The plug shuts the gear pocket of a gripper and holds the outer end of the gear's pin. All depths are from the housing's front face.

The pocket's mouth is 16 mm across down to a shoulder at 4.9 mm, where it narrows to 15.4 mm. A standard circlip sits in the mouth with its inner face at 2.7 mm, and its eyes reach in to 4.6 mm from the axis. The gear's outer face is at 6.0 mm; the gear has a bronze bush 8 mm across and should keep about 0.1 mm of end play here. The pin is 4.025 mm at this end, must stay fast in the plug, and must come out with it for service.

The pin can press sideways with about 163 N. Nothing may stand out of the front face. Grease inside, chips and oil mist outside; 600 a year.

The plug is a rim for location and a boss for the pin, both round, so it is turned from 6061-T6 and hard anodised. Rim, hub and pin bore are cut in one chucking, which keeps the pin central.

The rim is 15.97 mm across, a close fit that carries the sideways load into the housing. Its thickness of 2.2 mm fills the space between the shoulder and the circlip.

The boss is 7.8 mm across, so the circlip's eyes clear it by 0.7 mm. It runs from 0.3 mm below the front face to 5.9 mm deep, which leaves the gear its 0.1 mm. At that diameter it faces only the gear's bush and stays off the teeth.

The 4 mm hole runs through the boss's whole 5.6 mm. The pin is pressed into it, 0.025 mm tight, so pin and plug lift out as one piece.

CAD program (build123d, mm):

```python
"""Pinion plug. The boss's outer face lies on z = 0."""

from build123d import *

DEPTH = 52
EDGE = 0.3  # lead-in for the pin, at the hole's inner end
SHAFT_U = 17
PINION_W = 6
PINION_FLOAT = 0.1
PIN_NOMINAL = 4  # holes H7
PLUG_BORE = 16
PLUG_D = PLUG_BORE - 0.03  # carries the pin's outer end
PLUG_BOSS_D, PLUG_SINK, PLUG_CHAMFER = 7.8, 0.3, 0.2
CLIP_DEPTH = 2.7
PLUG_SEAT_DEPTH = 4.9
PINION_DEPTH = DEPTH / 2 - SHAFT_U - PINION_W / 2
PLUG_L = PINION_DEPTH - PINION_FLOAT - PLUG_SINK
DOWN = (Align.CENTER, Align.CENTER, Align.MAX)


def bored(d, depth, lead_in=0):
    """A flat-bottomed hole down from each current location."""
    Cylinder(d / 2, depth, align=DOWN, mode=Mode.SUBTRACT)
    if lead_in:
        Cone(d / 2, d / 2 + lead_in, lead_in, align=DOWN, mode=Mode.SUBTRACT)


with BuildPart() as plug:
    with Locations((0, 0, PLUG_SINK - CLIP_DEPTH)):
        Cylinder(PLUG_D / 2, PLUG_SEAT_DEPTH - CLIP_DEPTH, align=DOWN)
    Cylinder(PLUG_BOSS_D / 2, PLUG_L, align=DOWN)
    ends = plug.edges().filter_by(GeomType.CIRCLE).group_by(Axis.Z)
    chamfer(ends[0] + ends[-1], PLUG_CHAMFER)
    bored(PIN_NOMINAL, PLUG_L)
    chamfer(plug.edges().group_by(Axis.Z)[0].sort_by(SortBy.RADIUS)[0], EDGE)

result = plug.part
```
